This ring ends the casing of a high-vacuum pump at the bottom and closes it onto an aluminium housing; 300 are needed a year. Measured from the housing's top face, which is 264 mm across, it meets a spigot 232.6 mm in diameter and 5 mm high, which tapers inward above that, an O-ring groove from 235 to 243.4 mm, twelve M6 threads on 252 mm (first at 15°) and six 6 mm pins on 254 mm (first at 0°) that stand 9 mm proud. Above, it joins gas-tight to a stainless barrel, 240 mm outside and 233 mm inside. If the rotor seizes, 21 kN m passes through screws and pins together; the inside sees chlorine-bearing gas and a 100 °C bake.

The ring has to seal, locate the barrel and pass a crash torque. I use stainless 304, which welds to the barrel and stands the gas, turned from a ring and drilled. The bore is 233 mm, flush with the barrel and 0.2 mm clear of the spigot all round. A socket 240.1 mm wide and 3 mm deep in the top centres the barrel for a weld from inside. The bottom face is ground flat after welding, since the O-ring seals on it.

Shared over 18 fasteners at about 126 mm, 21 kN m is 9.2 kN each. A pin bears on about 6 × 8.5 mm, so 181 MPa, just under yield. Pin holes are 10 mm deep in a 14 mm flange, so they stay blind. They are 6.6 mm wide like the screw holes, so pins and screws come to bear after the same slip. At 264 mm outside, the flange matches the housing and carries the whole of each screw's washer.

The model, in FreeCAD:

```python
"""Foot flange."""

import FreeCAD as App
import Part
from FreeCAD import Vector
from math import cos, radians, sin

CLEAR = {3: 3.4, 4: 4.5, 5: 5.5, 6: 6.6, 8: 9}
EDGE = 0.5


def polar(r, angle):
    return (r * cos(radians(angle)), r * sin(radians(angle)))


def circle(r, count, start=0):
    return [polar(r, start + 360 * k / count) for k in range(count)]


BARREL_R = 120
BARREL_BORE = 116.5
SPIGOT = 3
FOOT_R = 132
FOOT_T = 14
CASING_SCREWS = circle(126, 12, 15)
SHEAR_PINS = circle(127, 6)
SHEAR_L = 20
SHEAR_SEAT = 11
SHEAR_SOCKET = SHEAR_L - SHEAR_SEAT + 1
FOOT_FLANGE = [(BARREL_BORE, 0), (FOOT_R, 0), (FOOT_R, FOOT_T), (BARREL_R + 0.05, FOOT_T),
               (BARREL_R + 0.05, FOOT_T - SPIGOT), (BARREL_BORE, FOOT_T - SPIGOT)]


def half_section(points, edge=EDGE):
    """A turned section, counter-clockwise in (r, z), with its square outer corners broken."""
    points = [Vector(r, 0, z) for r, z in points]
    outline = []
    for a, b, c in zip(points[-1:] + points[:-1], points, points[1:] + points[:1]):
        before = (b - a).normalize()
        after = (c - b).normalize()
        if edge and before.cross(after).y < -0.999:
            outline += [b - before * edge, b + after * edge]
        else:
            outline.append(b)
    return Part.Face(Part.makePolygon(outline + outline[:1]))


def turned(points, edge=EDGE):
    return half_section(points, edge).revolve(Vector(0, 0, 0), Vector(0, 0, 1), 360)


def drills(places, z, d, depth, direction):
    return [Part.makeCylinder(d / 2, depth, Vector(x, y, z), direction) for x, y in places]


part = turned(FOOT_FLANGE)
part = part.cut(drills(CASING_SCREWS, FOOT_T, CLEAR[6], FOOT_T, Vector(0, 0, -1)))
part = part.cut(drills(SHEAR_PINS, 0, CLEAR[6], SHEAR_SOCKET, Vector(0, 0, 1)))

result = part
Part.show(result)
```
